A quadcopter with rotor axes at (±100, ±75) mm clamps its four arms between two identical plates. The upper one is also the electronics floor. Datum: craft centre, x across, y to the tail.

- Arm roots: 3.2 mm thick, 22 mm wide, centre lines 20° from x, running from the rotor axes inward and toward y = 0. M3 bolts 78.5 and 88.5 mm from the axis, 6 mm either side of the line; heads 5.7 mm across.
- The first 70 mm of each arm stays uncovered.
- M3 posts at (±17, -76.5), (±17, ±27.5), (±15.5, 76.5).
- Controller: M3 holes on a centred 30.5 mm square.
- Upright accessory: square tabs, 9 x 1.6 mm, at (±9.6, ±71).
- Leads pass through and are tied down; edges must not short them.
- Load: 50 N up or down at one rotor, shared by both plates.
- 10,000 a year from a circuit-board shop; finest cutter 1 mm, no dies.

The plate must carry an arm's moment across the body without conducting, so it is bare FR4, drilled and routed from 1.6 mm sheet.

The knock gives 50 × 100 = 5,000 N·mm at the craft's centre line, half of it for each plate. I keep the windows out of the band between opposite roots: they stop at y = 36.5 and start again at 52. If that 15.5 mm strip took everything, it would see 2,500 / (15.5 × 1.6²/6) = 378 MPa. The sheet bears 415 along its warp, so the warp runs from arm to arm.

Each shoulder's edge is square to its arm and lies 4.3 mm outside the outer bolts. That supports the whole bolt head and leaves 74 mm of arm free. Between the shoulders the waist narrows to 50 mm.

Five windows pass leads, each between two slots for ties. The tab slots are 1.8 mm wide, with a relief across each end so that square tabs seat. Outline and holes match left and right.

The model, in CadQuery:

```python
"""Lower plate."""

import cadquery as cq

PLATE_T = 1.6
M3_CLEAR = 3.2
MOTOR_X, MOTOR_Y = 100, 75
SWEEP = 20  # of each arm from the cross axis
BOLT_X, BOLT_PITCH_ACROSS = -78.5, 12
BOLT_PITCH_ALONG = 10  # inner pair
POST_PAIRS = [(17, -76.5), (17, -27.5), (17, 27.5), (15.5, 76.5)]
NOSE_Y, TAIL_Y = -85.5, 89.5
END_W, END_RAKE, END_R, END_CORNER_R = 46, 3.3, 25, 2
FLANK = [(25, 64, 5), (33.8, 40, 2), (25, 27, 4)]  # knee, shoulder and waist, alike fore and aft
WINDOW_W, WINDOW_R, SIDE_SLOT_X, SIDE_SLOT_W = 10.5, 1.5, 10.3, 2.4
END_WINDOW_Y, END_WINDOW_L = 59, 14
BAY_WINDOW_Y, BAY_WINDOW_L, BAY_SLOT_W = 27.5, 18, 2.8
MID_WINDOW_W, MID_WINDOW_L, MID_SLOT_X = 28, 18, 18.5
CONTROLLER_PITCH = 30.5  # standard M3 pattern of a 36 mm flight controller
END_HOLE_D = 3.5
TAB_X, TAB_Y = 9.6, 71
TAB_RELIEF_PITCH, TAB_SLOT_W, TAB_RELIEF = 7.6, 1.8, (3.4, 2)
LEG_DROP = 25
ARM_Z = LEG_DROP
ARM_PLACES = [
    cq.Location((-MOTOR_X, -MOTOR_Y, ARM_Z), (0, 0, 1), 180 + SWEEP),
    cq.Location((MOTOR_X, -MOTOR_Y, ARM_Z), (0, 0, 1), -SWEEP),
    cq.Location((-MOTOR_X, MOTOR_Y, ARM_Z), (0, 0, 1), 180 - SWEEP),
    cq.Location((MOTOR_X, MOTOR_Y, ARM_Z), (0, 0, 1), SWEEP),
]
ROOT_BOLTS = [(x, side * BOLT_PITCH_ACROSS / 2) for x in (BOLT_X, BOLT_X - BOLT_PITCH_ALONG) for side in (1, -1)]
ARM_BOLTS = [(place * cq.Location(cq.Vector(*bolt))).toTuple()[0][:2] for place in ARM_PLACES for bolt in ROOT_BOLTS]
POSTS = [(side * x, y) for x, y in POST_PAIRS for side in (-1, 1)]


def symmetric(half):
    """A plate from the corners of one half, mirrored about the Y axis, each corner rounded."""
    corners = half + [(-x, y, r) for x, y, r in reversed(half) if x]
    body = cq.Workplane("XY").polyline([(x, y) for x, y, _ in corners]).close().extrude(PLATE_T)
    for x, y, r in corners:
        body = body.edges(cq.selectors.NearestToPointSelector((x, y, PLATE_T / 2))).fillet(r)
    return body


def windows(points, width, length):
    """Cutters for windows with rounded corners."""
    return cq.Workplane("XY").pushPoints(points).rect(width, length).extrude(PLATE_T).edges("|Z").fillet(WINDOW_R)


def slots(points, length, width):
    """Cutters for slots that run along Y."""
    return cq.Workplane("XY").pushPoints(points).slot2D(length, width, 90).extrude(PLATE_T)


def holes(points, diameter):
    """Cutters for round holes."""
    return cq.Workplane("XY").pushPoints(points).circle(diameter / 2).extrude(PLATE_T)


def four(x, y):
    """A point and its mirror images in both axes."""
    return [(i * x, j * y) for i in (-1, 1) for j in (-1, 1)]


plate = symmetric([
    (0, NOSE_Y, END_R),
    (END_W / 2, NOSE_Y + END_RAKE, END_CORNER_R),
    *[(x, -y, r) for x, y, r in FLANK],
    *reversed(FLANK),
    (END_W / 2, TAIL_Y - END_RAKE, END_CORNER_R),
    (0, TAIL_Y, END_R),
])

# five cable windows, each between two tie slots, and the tab slots
plate = plate.cut(windows([(0, 0)], MID_WINDOW_W, MID_WINDOW_L))
plate = plate.cut(slots([(-MID_SLOT_X, 0), (MID_SLOT_X, 0)], MID_WINDOW_L, SIDE_SLOT_W))
for y, length, slot_w in ((BAY_WINDOW_Y, BAY_WINDOW_L, BAY_SLOT_W), (END_WINDOW_Y, END_WINDOW_L, SIDE_SLOT_W)):
    plate = plate.cut(windows([(0, -y), (0, y)], WINDOW_W, length))
    plate = plate.cut(slots(four(SIDE_SLOT_X, y), length, slot_w))

# a relief across each end of a tab slot, so that a square tab seats in it
tabs = cq.Workplane("XY").pushPoints(four(TAB_X, TAB_Y)).rect(TAB_RELIEF_PITCH, TAB_SLOT_W).extrude(PLATE_T)
reliefs = [(x + side * TAB_RELIEF_PITCH / 2, y) for x, y in four(TAB_X, TAB_Y) for side in (-1, 1)]
plate = plate.cut(tabs).cut(slots(reliefs, *TAB_RELIEF))

plate = plate.cut(holes(ARM_BOLTS + POSTS, M3_CLEAR))
plate = plate.cut(holes(four(CONTROLLER_PITCH / 2, CONTROLLER_PITCH / 2), M3_CLEAR))
plate = plate.cut(holes([(0, -TAB_Y), (0, TAB_Y)], END_HOLE_D))

result = plate
```
